In each of the two water tanks of a window cleaning robot, a piezo mesh disc sprays only while its back is wet, and this part must bring it water from the sump until about 2 ml are left. Measured in mm from the centre of the outlet, x toward the disc and y up, the disc's back crosses the axis at x = 1.3 and leans 15° about y, the outlet is a bore of 8, the sump's rear wall is at x = -18.4, its low wall at y = -10, and it has at least 12 of depth on both sides of the axis. The two tanks are mirror images, the part is shut in for life with water and detergent, nothing moves it, and 100,000 are used a year.

Capillary feed needs no valve or power, so I cut the part from 5 mm polyester felt on a steel-rule die.

A tongue 6 mm wide runs from the rear wall to the disc, 19.7 mm long. Its 6 x 5 mm section is 7.8 mm across the corners, a snug fit in the 8 mm outlet. The end is cut square while the disc leans 15°, so one edge presses in by 2.5 x tan 15° = 0.7 mm and keeps touching. The rear wall backs the tongue, so it can't creep away from the disc.

A leg, also 6 mm wide, goes down to the low wall, where the last water collects. Wall, leg and outlet hold the wick in place without any fixing.

The shape is flat and the same from both faces, so one die serves both tanks: for the mirrored one the wick is turned over.

The part in CadQuery (millimetres):

```python
"""Wick. Its foot stands on the sump's low wall, its back on the rear wall, and its tongue presses on the disc through the outlet.

x and y run from the outlet's centre; z = 0 is one face of the felt, so the outlet's axis lies at z = WICK_T / 2."""

import math
import cadquery as cq

DRAFT = 1
TANK_Z = 43.7
TANK_FLOOR_T = 1.5
SPRAY_X, SPRAY_Z, SPRAY_TILT = 103.5, 33, 15  # the sprayer's seat
SUMP_X = 83.5
SUMP_HALF = 11.6
SUMP_WALL = 1.4
WICK_T = 5
WICK_W = 6
WASHER_FITTED = 1.25


def slope(degrees):
    return math.tan(math.radians(degrees))


def oblong(x0, x1, y0, y1, radius):
    return (
        cq.Workplane("XY")
        .center((x0 + x1) / 2, (y0 + y1) / 2)
        .rect(x1 - x0, y1 - y0)
        .extrude(WICK_T)
        .edges("|Z")
        .fillet(radius)
    )


fall = (TANK_Z + TANK_FLOOR_T - SPRAY_Z) * slope(DRAFT)
back, foot, tip = SUMP_X + SUMP_WALL + fall - SPRAY_X, SUMP_WALL + fall - SUMP_HALF, WASHER_FITTED / math.cos(math.radians(SPRAY_TILT))
wick = oblong(back, tip, -WICK_W / 2, WICK_W / 2, 1).union(
    oblong(back + WICK_W, back + 2 * WICK_W, foot, 0, 1)
)

result = wick
```
